A single shaft runs across the hull and swings both track levers together. Along it, from the robot's middle:

- bronze bushes, bore 40.05, at 159 to 181 mm on both sides
- lip seals for a 40 mm shaft at 187.5 to 194.5 mm
- keyless locking assemblies for a 40 mm shaft at 204 to 224 mm, one in each lever
- on the left only, a gear with a 40 mm bore from 105 to 158 mm, held by a hardened 12 m6 cross pin at 117 mm; its teeth mesh 72 mm from the axis, at 130 to 158 mm

The gear puts in 450 N·m, 800 at peak, and one lever may have to take all of it. The levers also bend the ends with up to 280 N·m. The gear is already hanging in the hull when the shaft is pushed in endways through both walls. The ends are out in the wet. We build twenty a year.

Everything on this shaft has a 40 mm bore and must pass over an end, so it is a plain bar with no steps or keyseats: ground, hard-chromed C45, 40 f7 and 450 mm long. That leaves 1 mm beyond each locking assembly, and 1 mm chamfers lead it through seals and bushes.

Turned and blackened C45 would miss one need: in the wet it still rusts beside the seals, and rust and turning marks wear their lips until water gets in. Hence the ground chrome. 40 f7 measures 39.95 to 39.975 mm, and the model has the bar at 39.97 mm. Its cut ends are bare steel, but they stand 30 mm outside the seals.

Solid bar is enough. At the full 800 N·m the shear is 16 × 800,000 / (π × 39.97³) = 64 MPa. The gear's teeth then push with 800 / 0.072 / cos 20° = 11,820 N, 26 mm from the middle of the near bush and 314 mm from that of the far one, and bend the bar by 11,820 × 0.026 × 0.314 / 0.340 = 284 N·m. With the levers' 280 N·m in the same plane, at worst, that is 564 N·m, or 90 MPa. Together with the shear it is about 143 MPa, nearly half the 305 MPa at which normalised C45 yields.

The only feature is the gear's pin hole, 117 mm from the middle. It is reamed to 11.99 mm, slightly under the pin, so the pin grips and can't walk out. It weakens the section there to about 86 MPa in shear. Up to 540 N·m of bending passes it too, on a modulus of π × 39.97³ / 32 − 11.99 × 39.97² / 6 = 3,077 mm³, which is 175 MPa. Together that is about 230 MPa, three quarters of yield: it holds, but this is the shaft's weakest place.

On the way in, the hole passes the bush of the wall that the shaft enters by, and would pass its seal; sharp edges would score the one and cut the other. So each mouth is countersunk at 90° to 15 mm. On the round bar that takes 1.5 mm off the two ends of the edge, which drag through the bush, and 0.4 mm off its sides; what edge is left is polished smooth. It costs the section there less than 1% of its modulus. That wall's seal is pressed in from outside once the shaft is through, and never meets the hole.

CAD program (build123d, mm):

```python
"""Cross shaft, of ground, hard-chromed C45 bar, 40 f7."""

from functools import cache
from build123d import *

CRANK_Y = 219
CRANK_CLAMP = (39.97, 65, 20)
CRANK_CLAMP_Z = -15
GEAR_PIN_Y = 117
GEAR_PIN_HOLE = 11.99
GEAR_PIN_LEAD = 1.5  # countersinks the hole's mouths, which pass a bush on the way in
CUT = Mode.SUBTRACT


def across(x):
    """Sketch plane with points (y, z); its normal is +X."""
    return Plane.YZ.offset(x)


def outline(points, plane=Plane.XY):
    """A polygon; a third number rounds that corner."""
    with BuildSketch() as sketch:
        with BuildLine():
            Polyline([p[:2] for p in points], close=True)
        make_face()
        for x, y, r in (p for p in points if len(p) > 2 and p[2]):
            fillet(sketch.vertices().sort_by_distance((x, y, 0))[0], r)
    face = sketch.face()
    return plane * (face if face.normal_at().Z > 0 else -face)


def turned(points, mode=Mode.ADD):
    """Revolves a half section (r, z) about Z."""
    revolve(outline(points, Plane.XZ), Axis.Z, mode=mode)


def boss(plane, points, d, depth, mode=Mode.ADD):
    """Round bosses that stand on the plane; a negative depth goes the other way."""
    with BuildSketch(plane) as sketch:
        with Locations(*points):
            Circle(d / 2)
    extrude(sketch.sketch, depth, dir=plane.z_dir, mode=mode)


def drill(plane, points, d, depth):
    """Holes from the plane, against its normal; a negative depth goes with it."""
    boss(plane, points, d, -depth, CUT)


def lead_in(plane, points, d, size=0.5, way=-1):
    """A 45 degree chamfer at the mouth of a bore."""
    cone = Solid.revolve(outline([(0, 0), (d / 2 + size, 0), (d / 2 - 1, way * (size + 1)), (0, way * (size + 1))], Plane.XZ), 360, Axis.Z)
    add([plane * Pos(x, y) * cone for x, y in points], mode=CUT)


@cache
def make_cross_shaft():
    with BuildPart() as part:
        r, end = CRANK_CLAMP[0] / 2, CRANK_Y + CRANK_CLAMP_Z + CRANK_CLAMP[2] + 1
        half = [(r, end - 1), (r - 1, end), (0, end)]
        turned([(r, -z) for r, z in half[::-1]] + half)
        drill(across(20), [(0, GEAR_PIN_Y)], GEAR_PIN_HOLE, 40)
        lead_in(across(20), [(0, GEAR_PIN_Y)], GEAR_PIN_HOLE, GEAR_PIN_LEAD)
        lead_in(across(-20), [(0, GEAR_PIN_Y)], GEAR_PIN_HOLE, GEAR_PIN_LEAD, 1)
    return part.part


result = make_cross_shaft()
```
